A piston turns a valve shaft through this roller, which spins on a fixed, hardened 5 mm pin and runs along a slot in a hardened steel yoke. The slot is 8.1 mm wide with flanks 13 mm high, and the pin is held in two lugs, with the yoke between them. The lugs are 15.7 mm apart at the pin's axis, and their inner faces, with 1.3° of draft each, close in toward the piston's head. The load reverses with each stroke and reaches 3.2 kN on a stuck valve; motion is slow, grease is for life, and the air is between −20 and +80 °C. Two go into each actuator, 12,000 a year.

Contact pressure picks the material. With 3.2 kN on a flank 13 mm high, an 8 mm steel roller sees about 1,490 MPa along its line of contact. That rules out soft steel and plain bronze, so it is 100Cr6, turned from bar, hardened through, and ground inside and outside.

The outside is 8 mm, which leaves 0.1 mm in the slot: the roller touches one flank only and can roll, and the lost motion on reversal stays small. The bore is 5.04 mm, a close running fit on the pin that still lets grease in. The wall between them is just under 1.5 mm.

At 15.2 mm it is longer than the flank, so the full 13 mm always bears, and it has 0.33 mm of end play between the lugs, whose draft brings them to 15.53 mm apart at the rim of the roller's end face, 3.7 mm from the pin's axis. All edges have 0.3 mm chamfers, so they don't scrape the lugs or the pin.

The model, in build123d:

```python
"""Pin roller. Hardened roller that turns on a piston pin and runs in the yoke's slot."""

from build123d import *

PIN_D = 5
SLEEVE_D, SLEEVE_L, SLEEVE_PLAY = 8, 15.2, 0.04


def turned(points, axis=Axis.Z):
    """A solid of revolution from (radius, place along the axis); a third number rounds that corner."""
    flat = [p[:2] if axis == Axis.Z else p[1::-1] for p in points]
    with BuildPart() as solid:
        with BuildSketch(Plane.XZ if axis == Axis.Z else Plane.XY) as profile:
            Polygon(*flat, align=None)
            for corner, point in zip(flat, points):
                if len(point) > 2:
                    fillet(profile.vertices().sort_by_distance(corner)[0], point[2])
        revolve(axis=axis)
    return solid.part


inner = PIN_D + SLEEVE_PLAY
outer = SLEEVE_D
length = SLEEVE_L
edge = 0.3
lead = 0.3

a, b = inner / 2, outer / 2

result = turned([(a + lead, 0), (b - edge, 0), (b, edge), (b, length - edge), (b - edge, length), (a + edge, length), (a, length - edge), (a, lead)])
```
